Please design the belly half of a glider's tail fairing. It fills with sea water at launch and must empty on deck.

All positions run aft from the end of the 304 mm hull tube, on its axis. The outline is agreed with the upper half, which is glued on at axis level: radius 152 mm to 50, 147 at 150, 127 at 300, 98 at 450, 64 at 600, 45 at 680. A 293.4 mm cap rim reaches 40 mm aft inside it, with M5 threads at 20 mm, at 22.5°, 67.5°, 112.5° and 157.5° round the belly.

Crew must reach two fittings by hand: the main switch to port and the charging socket to starboard, each 109 mm out and 40 mm below the axis, standing aft from the cap to about 96 mm. A 12 mm rudder stock comes down at 590 mm. Its crank's set screw faces starboard, 32 mm below the axis. Two shells a year; sun and salt, -2 to 35 °C.

Hand access drives this half. An opening 90 mm long is routed in each side, centred at 92 mm aft. It runs from the glued seam down to where the shell is 125 mm out from the centreline, which exposes the switch or socket with room for fingers. The inner corners have a 20 mm radius, so the cut doesn't end in a notch.

Three 20 mm holes along the belly, at 75, 250 and 420 mm, drain the fairing. A fourth at 590 mm passes the 12 mm rudder stock with 4 mm all round. A 9 mm hole in the starboard flank admits the key to the crank's screw.

Water stands on both sides of the skin, so 5 mm ASA is enough, and it can be thermoformed over a plain male tool, which sets the bore. At 294 mm that slips over the cap's rim with 0.3 mm all round, and the shell takes four countersunk M5 screws. A female tool would set the outside instead, and a wall a tenth too thick, 0.5 mm, would then foul the rim.

The part in FreeCAD (millimetres):

```python
"""Lower tail fairing shell, drawn belly up.

x runs aft from the end of the hull tube, y to port and z down from the axis, so FORE here points aft and DOWN points up. STOCK_X and CRANK_Z count forward and up.
"""

import math
import FreeCAD as App
import Part
from FreeCAD import Vector

LEAD_IN = 0.5  # the screw holes are cut from this far above the skin
CLEAR = {3: 3.4, 4: 4.5, 5: 5.5, 6: 6.6, 8: 9}  # ISO 273, medium
SUNK_HEAD = 2.24  # ISO 10642: head over thread diameter
UP = Vector(0, 0, 1)
DOWN = Vector(0, 0, -1)
FORE = Vector(1, 0, 0)
PORT = Vector(0, 1, 0)


def polar(radius, angle):
    return radius * math.cos(math.radians(angle)), radius * math.sin(math.radians(angle))


EIGHTHS = tuple(22.5 + 45 * k for k in range(8))
HULL_D = 304
SKIN, SKIN_STRAIGHT, SKIN_SCREW_X, GLUE_LINE = 5, 50, 20, 0.15
TAIL_L = 680
TAIL_LINE = [(150, 147), (300, 127), (450, 98), (600, 64), (TAIL_L, 45)]
TAIL_SLOPE = 0.24
VENT_D = 20
KEY_HOLE = 9
DRAINS_X = (75, 250, 420)
HATCH_X, HATCH_Y, HATCH_L, HATCH_CORNER = 92, 125, 90, 20  # under the waterline: over the main switch to port and the charging socket to starboard
STOCK_X = -590
CRANK_Z = -37.4
CRANK_H = 11.3


def drill(mouths, way, d, depth):
    return [Part.makeCylinder(d / 2, depth, mouth, way) for mouth in mouths]


def sink(mouths, way, d, across):
    return [Part.makeCone(across / 2, d / 2, (across - d) / 2, mouth, way) for mouth in mouths]


def spline(points, start, end):
    curve = Part.BSplineCurve()
    curve.interpolate(Points=points, InitialTangent=start, FinalTangent=end)
    return curve.toShape()


def skin_line(line, inset=0):
    """A fairing's curve from the end of its straight part to its tip, set in from the outside."""
    points = [Vector(x, y, GLUE_LINE / 2) for x, y in [(SKIN_STRAIGHT, HULL_D / 2), *line]]
    start, end = Vector(1, 0, 0), Vector(1, -TAIL_SLOPE, 0)
    curve = spline(points, start, end)
    if not inset:
        return curve
    first, last = curve.ParameterRange
    steps = [first + (last - first) * k / 24 for k in range(25)]
    return spline([curve.valueAt(t) + curve.tangentAt(t).cross(UP) * inset for t in steps], start, end)


def skin_section(line):
    """Half the long section of a fairing's wall."""
    outer = skin_line(line)
    inner = skin_line(line, SKIN)
    outer_start, outer_end = [outer.valueAt(t) for t in outer.ParameterRange]
    inner_start, inner_end = [inner.valueAt(t) for t in inner.ParameterRange]
    # the inside runs on straight to the open end
    tip = Vector(TAIL_L, inner_end.y - TAIL_SLOPE * (TAIL_L - inner_end.x), GLUE_LINE / 2)
    mouth = Part.makePolygon([
        inner_start,
        Vector(GLUE_LINE, HULL_D / 2 - SKIN, GLUE_LINE / 2),
        Vector(GLUE_LINE, HULL_D / 2, GLUE_LINE / 2),
        outer_start,
    ])
    tail = Part.makePolygon([outer_end, tip, inner_end])
    return Part.Face(Part.Wire([*mouth.Edges, outer, *tail.Edges, inner]))


def skin_screws():
    """Mouth and way of the four screws in a half."""
    return [(Vector(SKIN_SCREW_X, *polar(HULL_D / 2, angle)), Vector(0, *polar(-1, angle))) for angle in EIGHTHS[:4]]


def half_shell(line):
    shell = skin_section(line).revolve(Vector(0, 0, GLUE_LINE / 2), FORE, 180)
    for mouth, way in skin_screws():
        above = [mouth - way * LEAD_IN]
        shell = shell.cut(drill(above, way, CLEAR[5], 2 * SKIN))
        shell = shell.cut(sink(above, way, CLEAR[5], SUNK_HEAD * 5 + 2 * LEAD_IN))
    return shell


shell = half_shell(TAIL_LINE)
shell = shell.cut(drill([Vector(x, 0, HULL_D / 2) for x in (*DRAINS_X, -STOCK_X)], DOWN, VENT_D, HULL_D / 2))
shell = shell.cut(drill([Vector(-STOCK_X, -HULL_D / 2, -CRANK_Z - CRANK_H / 2)], PORT, KEY_HOLE, HULL_D / 2))  # for the key of the tiller's screw
for side in (1, -1):
    middle = side * (HATCH_Y + HATCH_L / 2)
    hatch = Part.makeBox(HATCH_L, HATCH_L, HULL_D, Vector(HATCH_X - HATCH_L / 2, middle - HATCH_L / 2, 0))
    corners = [e for e in hatch.Edges if e.BoundBox.ZLength > HULL_D / 2]
    shell = shell.cut(hatch.makeFillet(HATCH_CORNER, corners))

result = shell
Part.show(result)
```
